Filled PCR plates wait on benches and in robot stacks under a see-through cover that keeps dust out. This part is the whole cover; 500,000 are needed a year.

Datum: plate centre, X lengthwise, well H1 toward -X, -Y.

- Plate body: 124.5 x 82.3 to 125.0 x 82.7 mm. H1 corner cut at 45°, legs at least 6 mm; the cover must fit one way round only.
- Outside: 127.76 x 85.48 ±0.25 mm, centred.
- Reach down the plate's side: at most 8 mm. Side faces: at least 6 mm high.
- Above it: a plate base, inside 124.76 x 82.48 mm, or another cover. Either must stay within 1 mm of centre.
- Loads: 5 N from the stack; 26 N across the middle of the long sides, from flat, full-height jaws 8 mm wide.
- Lift-off under 0.5 N; mass up to 20 g.
- -20 to 60 °C, condensate, ethanol and bleach wipes.

Between the largest body and the outside there is only 1.38 mm a side, and both faces matter. That calls for injection moulding, in clear medical polystyrene, which suits 60 °C and a throwaway part.

The skirt is 1.0 mm thick at the mouth and reaches 6.5 mm down. Eight slim ribs inside leave 125.26 x 82.98 mm between crests, so the largest plate has 0.13 mm of play a side and touches the ribs only along lines. A chamfer and ramped ribs guide it in. The cut corner has 6.5 mm legs, which clear the plate's own cut but land on a full corner if the cover is turned.

The panel is 1.2 mm thick: it should buckle at about 79 N against the 26 N grip, while 0.8 mm would give way near 23 N. The mass is 17 g.

On top, four ridges 0.7 mm high measure 124.36 x 82.08 over their outer faces, 0.2 mm a side inside the next plate's base. Draft is 0.5° outside and 1° inside, for a straight pull.

CAD program (build123d, mm):

```python
"""Lid. The rim lies on z = 0, and well H1 toward -x, -y."""

from math import radians, tan
from build123d import *

LENGTH, WIDTH = 127.76, 85.48  # at the rim: ANSI/SLAS 1 footprint, for grippers and stackers
DEPTH = 6.5
PANEL = 1.2  # thickness
HEIGHT = DEPTH + PANEL
WALL = 1.0  # skirt at the mouth; it thickens toward its root
DRAFT, CORE_DRAFT = 0.5, 1  # degrees, outside and inside
CORNER_R = 2.0
KEY_LEG = 6.5
EDGE_R = 0.1  # small, so that the next lid's rim finds a flat land
ROOT_R = 0.5  # between ceiling and skirt
MOUTH_CHAMFER = 0.25  # with the ramps of the ribs, a lead-in of 0.5
RIDGE_LONG, RIDGE_SHORT = 90, 55
RIDGE_INSET = 2.1  # footprint to centre line
RIDGE_W = 0.8
RIDGE_H = 0.7
RIDGE_DRAFT = 2  # degrees
RIDGE_R, RIDGE_ROOT_R = 0.15, 0.2
RIB_PITCH_LONG, RIB_PITCH_SHORT = 70, 45
RIB_INSET = 0.75  # footprint to axis
RIB_R = 0.5  # at the ceiling
RIB_LEAD_R, RIB_LEAD_Z = 0.45, 0.7  # where the ramp begins
RIB_TIP_R, RIB_TIP_Z = WALL - RIB_INSET, MOUTH_CHAMFER  # where it has run out into the wall
GATE_D, GATE_Z = 1.2, 4
GATE_Y = -WIDTH / 2 + GATE_Z * tan(radians(DRAFT))
SCAR = 0.05  # depth

with BuildPart() as rib:
    with BuildSketch(Plane.XZ):
        Polygon((0, RIB_TIP_Z), (RIB_TIP_R, RIB_TIP_Z), (RIB_LEAD_R, RIB_LEAD_Z),
                (RIB_R, DEPTH), (0, DEPTH), align=None)
    revolve(axis=Axis.Z)

with BuildPart() as lid:
    # Panel and skirt, with the cut corner
    with BuildSketch() as outline:
        Rectangle(LENGTH, WIDTH)
        chamfer(outline.vertices().group_by(Axis.X)[0].sort_by(Axis.Y)[0], KEY_LEG)
        fillet(outline.vertices(), CORNER_R)
    extrude(amount=HEIGHT, taper=DRAFT)
    fillet(lid.edges().group_by(Axis.Z)[-1], EDGE_R)
    with BuildSketch():
        offset(outline.sketch, -WALL)
    extrude(amount=DEPTH, taper=CORE_DRAFT, mode=Mode.SUBTRACT)
    rim, ceiling, _ = lid.faces().filter_by(Plane.XY).sort_by(Axis.Z)
    fillet(ceiling.edges(), ROOT_R)
    chamfer(rim.inner_wires().edges(), MOUTH_CHAMFER)

    # Four stacking ridges
    with BuildSketch(Plane.XY.offset(HEIGHT)):
        with GridLocations(0, WIDTH - 2 * RIDGE_INSET, 1, 2):
            SlotOverall(RIDGE_LONG, RIDGE_W)
        with GridLocations(LENGTH - 2 * RIDGE_INSET, 0, 2, 1):
            SlotOverall(RIDGE_SHORT, RIDGE_W, rotation=90)
    extrude(amount=RIDGE_H, taper=RIDGE_DRAFT)
    fillet(lid.edges().group_by(Axis.Z)[-1], RIDGE_R)
    top = lid.faces().filter_by(Plane.XY).group_by(Axis.Z)[-2][0]
    fillet(top.inner_wires().edges(), RIDGE_ROOT_R)

    # Eight locating ribs, two on each wall
    with GridLocations(RIB_PITCH_LONG, WIDTH - 2 * RIB_INSET, 2, 2):
        add(rib)
    with GridLocations(LENGTH - 2 * RIB_INSET, RIB_PITCH_SHORT, 2, 2):
        add(rib)

    # Gate mark
    with Locations(Plane((0, GATE_Y, GATE_Z), z_dir=(0, -1, 0))):
        Hole(GATE_D / 2, SCAR)

result = lid.part
```
